Close the screw recess on the outer side of a robot's shoulder hub.

- Hub face: flat, about 202 mm across, round a recess of 178 mm. Datum is their common axis.
- Threads in the hub: six M4, 10 mm deep, evenly spaced on a 189 mm circle.
- The recess is 62 mm deep, and the reducer's screw heads lie at its bottom.
- Spatter and grinding dust strike it. It moves with the arm and carries no load, though people may lean on it.
- Fitters remove it only to reach the reducer's screws.
- Needed: 120 a year.

Nothing presses on this cover but an occasional hand, so a flat disc does the job. All the depth it needs is already in the recess. I cut it by laser from 3 mm S235. Sheet this thick stays flat across a 178 mm opening when someone leans on it, and steel withstands spatter that would melt into plastic. It is powder coated.

The diameter is 201 mm, just inside the hub's 202 mm face, so the rim doesn't overhang. It does stand 3 mm proud of that face, and the program draws it sharp: the rim must be deburred and its edges broken by about 0.5 mm before coating, as people may lean on it. It overlaps the recess by 11.5 mm all round. Six 4.5 mm holes on the 189 mm circle leave nearly 4 mm of metal to the rim and give the M4 screws some play. There is no gasket: the cover keeps out spatter and coarse dust, but it isn't watertight.

CAD program (build123d, mm):

```python
"""Shoulder cover."""

import math
from build123d import *

SHEET = 3
CLEAR = {3: 3.4, 4: 4.5, 5: 5.5, 6: 6.6, 8: 9, 10: 11, 12: 13.5, 16: 18}
J2_RECESS = 178
HERE = Location()
CUT = Mode.SUBTRACT


def polar(r, angle):
    return r * math.cos(math.radians(angle)), r * math.sin(math.radians(angle))


def many(at):
    return at if isinstance(at, list) else [at]


def each(places, shift):
    return [at * then for at in many(places) for then in many(shift)]


def spots(at, points):
    return each(at, [Pos(x, y) for x, y in points])


def ring(at, bolts):
    count, circle, _, first = bolts
    return spots(at, [polar(circle / 2, first + 360 * k / count) for k in range(count)])


def disc(d):
    with BuildSketch() as sketch:
        Circle(d / 2)
    return sketch.sketch


def oblong(w, h, r=0):
    with BuildSketch() as sketch:
        RectangleRounded(w, h, r) if r else Rectangle(w, h)
    return sketch.sketch


def pad(at, sketch, height, edge=0, slope=0, mode=Mode.ADD):
    """Extrudes a sketch from each place, with draft and a rounded far edge if given."""
    with BuildPart() as lump:
        extrude(sketch, amount=height, dir=(0, 0, 1))
        if slope:
            draft([f for f in lump.faces() if abs(f.normal_at().Z) < 0.5], Plane.XY, math.copysign(slope, height))
        if edge:
            fillet(lump.edges().group_by(Axis.Z)[-1 if height > 0 else 0], edge)
    add([place * lump.part for place in many(at)], mode=mode)


def plate(outline, thickness, *cutouts):
    """A laser-cut blank. Each cut-out is (places, size)."""
    with BuildPart() as piece:
        pad(HERE, outline, thickness)
        for places, size in cutouts:
            pad(places, oblong(*size) if isinstance(size, tuple) else disc(size), thickness, mode=CUT)
    return piece.part


J2_COVER_BOLTS = (6, J2_RECESS + 11, 4, 0)

result = plate(disc(J2_RECESS + 23), SHEET, (ring(HERE, J2_COVER_BOLTS), CLEAR[4]))
```
